Job: close the screw recess at the shoulder end of a robot's lower arm, so that spatter and dust stay off the screws and the grease plug.

Requirements, measured from the shoulder axis on the recess floor:
- The floor is flat to 159 mm across. A 3 mm corner radius starts there, and the recess is at least 16 mm deep.
- Twelve M10 cap screws sit in 18 mm counterbores on a 100 mm circle, their heads 1 mm below the floor.
- A grease plug lies flush at the centre, and must be reachable at service.
- Three M4 threads are ready on a 140 mm circle, equally spaced.
- It carries no load beyond an occasional knock.
- The arm is painted, and this piece is in plain view.
- Needed: 1,000 a year.

Everything to be covered lies below the recess floor, so a flat disc is enough and nothing needs forming. It is laser cut from 2.5 mm DC01 sheet, tumbled to take off the sharp edge, and powder coated to match the arm.

The disc is 158 mm across. It lies wholly on the flat, just short of the corner radius, which would otherwise lift its edge. The counterbores reach out to 118 mm, so the cap overlaps them by 20 mm all round.

Three 4.5 mm holes on the 140 mm circle pass M4 button-head screws. The sheet spans 121 mm between them. With the heads, the cap stands under 5 mm high in a 16 mm recess. Three screws open it when the joint is greased.

CAD program (FreeCAD, mm):

```python
"""Shoulder cap. The shoulder axis is the y axis; the recess floor lies at y = -104, and the cap's outer face looks toward -y."""

import math
import FreeCAD as App
import Part
from FreeCAD import Vector

Y = Vector(0, 1, 0)


def polar(radius, angle):
    return radius * math.cos(math.radians(angle)), radius * math.sin(math.radians(angle))


def circle_of(y, across, count, start=0):
    points = []
    for k in range(count):
        x, z = polar(across / 2, start + 360 * k / count)
        points.append(Vector(x, y, z))
    return points


CLEARANCE = {3: 3.4, 4: 4.5, 5: 5.5, 6: 6.6, 8: 9, 10: 11, 12: 14, 16: 18}
SHEET = 2.5
ARM_FOOT_R = 95
ARM_HUB_FLOOR = -104
CAP_INSET = 16

SHOULDER_CAP_SCREWS = circle_of(ARM_HUB_FLOOR, 140, 3, 20)

cap = Part.makeCylinder(ARM_FOOT_R - CAP_INSET, SHEET, Vector(0, ARM_HUB_FLOOR, 0), -Y)
holes = [Part.makeCylinder(CLEARANCE[4] / 2, SHEET, p, -Y) for p in SHOULDER_CAP_SCREWS]

result = cap.cut(holes)
Part.show(result)
```
